Round belts drive a conveyor's rollers along one side. A fixed trough covers them from below; this part covers them from above and must come off without pulling a roller. Heights are from the floor, x from mid-length, depth from the side frame's outer face.

- Eleven 50 mm rollers: height 525, x = -444 to 506 at 95 pitch.
- Two 16 mm guide rods: height 532, x = -396.5 and 78.5.
- Trough wall: face at depth 75, up to height 540 between rollers, x = -506 to 546. Past the end rollers, and across both ends toward the side frame, it reaches height 582. It has M4 nuts at height 527, x = -301.5, -16.5, 173.5 and 458.5.
- Side frame: a lip with its face at depth 36, from height 585 up.
- A carton guide starts at depth 80.
- Belts reach height 549.
- No gap over 4 mm for fingers.
- Loads: hands only.
- 200 a year.

The lid has to close round rollers that stay in place, so its wall is a comb open downward. With the screws out it lifts straight up.

It is 2 mm S235, laser-cut and bent once. The wall lies against the trough's face, from depth 75 to 77, which leaves 3 mm to the carton guide. Eleven notches with 28 mm radius leave 3 mm round each roller, and two of 9.5 mm leave 1.5 mm round the guide rods. Between rollers, tongues 39 mm wide, two of them split by the rods' notches, reach down to 515 mm. They overlap the trough's wall by 25 mm and carry the four screw holes. These are 5.5 mm for M4, so the lid can be shifted until no roller rubs.

At 587 mm the sheet turns toward the side frame and stops 3 mm from its lip. That is 36 mm above the belts. The bend also stiffens the 1,052 mm length, which the notches would otherwise leave limp.

CAD program (build123d, mm):

```python
"""Guard lid. Shuts the belts in up to the side frame's lip; with its four screws out it lifts straight off.
x runs from mid-length and z from the floor; y = 0 is the conveyor's middle, so the side frame's outer face lies on y = -325, and depth is y + 325."""

from build123d import *

X, Y, Z = Vector(1, 0, 0), Vector(0, 1, 0), Vector(0, 0, 1)
DOWN = (Align.CENTER, Align.CENTER, Align.MAX)
CUT = Mode.SUBTRACT
CLEAR = {4: 4.5, 5: 5.5, 6: 6.6, 8: 9, 10: 11, 12: 13.5, 16: 18}
SHEET = 2
CONVEYOR_W = 650
SIDE_TOP = 36
ROLLER_D, ROLLER_Z, ROLLER_PITCH, ROLLERS = 50, 525, 95, 11
ROLLER_XS = [-444 + k * ROLLER_PITCH for k in range(ROLLERS)]
GUARD_Y = -250
GUARD_END = 40
GUARD_GAP = 3
LID_Y = GUARD_Y + SHEET
LID_ZS = (515, 587)
LID_SCREWS = [(ROLLER_XS[k] + ROLLER_PITCH / 2, 527) for k in (1, 4, 6, 9)]
GUIDE_XS = [ROLLER_XS[k] + ROLLER_PITCH / 2 for k in (0, 5)]
GUIDE_Z = 532
GUIDE_D = 16
MOTOR_X = ROLLER_XS[0]
BRACKET_W = 124
GUARD_XS = (MOTOR_X - BRACKET_W / 2, ROLLER_XS[-1] + GUARD_END)


def frame(origin, z_dir, x_dir=None):
    return Location(Plane(origin=origin, x_dir=x_dir, z_dir=z_dir))


def headings(points):
    return [(Vector(b) - Vector(a)).normalized() for a, b in zip(points, points[1:])]


def left_of(points, distance):
    lefts = [Z.cross(way) for way in headings(points)]
    shifts = [lefts[0], *[(a + b) / (1 + a.dot(b)) for a, b in zip(lefts, lefts[1:])], lefts[-1]]
    return [Vector(p) + shift * distance for p, shift in zip(points, shifts)]


def folded(points, thickness, plane):
    """Section of a bent sheet whose right face runs through points; each bend has the thickness as its inner radius."""
    ways, inner = headings(points), left_of(points, thickness)
    radii = [thickness * (2 if a.cross(b).Z > 0 else 1) for a, b in zip(ways, ways[1:])]
    with BuildSketch(plane) as sketch:
        with BuildLine():
            FilletPolyline(*points, radius=radii)
            FilletPolyline(*inner, radius=[3 * thickness - radius for radius in radii])
            Line(points[0], inner[0])
            Line(points[-1], inner[-1])
        make_face()
    return sketch.sketch


def drill(places, diameter, depth):
    with Locations(*places):
        Cylinder(diameter / 2, depth, align=DOWN, mode=CUT)


def comb(y, way):
    """Slots for the rollers and the guide's rods in a wall whose inner face lies on y, open upward (1) or downward (-1)."""
    with BuildSketch(Plane.XZ.offset(-y), mode=Mode.PRIVATE) as slots:
        for xs, z, width in ((ROLLER_XS, ROLLER_Z, ROLLER_D + 2 * GUARD_GAP), (GUIDE_XS, GUIDE_Z, GUIDE_D + GUARD_GAP)):
            with Locations(*[(x, z + way * ROLLER_D) for x in xs]):
                SlotCenterToCenter(2 * ROLLER_D, width, rotation=90)
    extrude(slots.sketch, SHEET, dir=-Y, mode=CUT)


(rear, front), (low, high) = GUARD_XS, LID_ZS
with BuildPart() as lid:
    extrude(folded([(LID_Y, low), (LID_Y, high), (SIDE_TOP - CONVEYOR_W / 2 + GUARD_GAP, high)], SHEET, Plane.YZ.offset(rear)), front - rear, dir=X)
    comb(LID_Y, -1)
    drill([frame((x, LID_Y, z), Y) for x, z in LID_SCREWS], CLEAR[5], SHEET)

result = lid.part
```
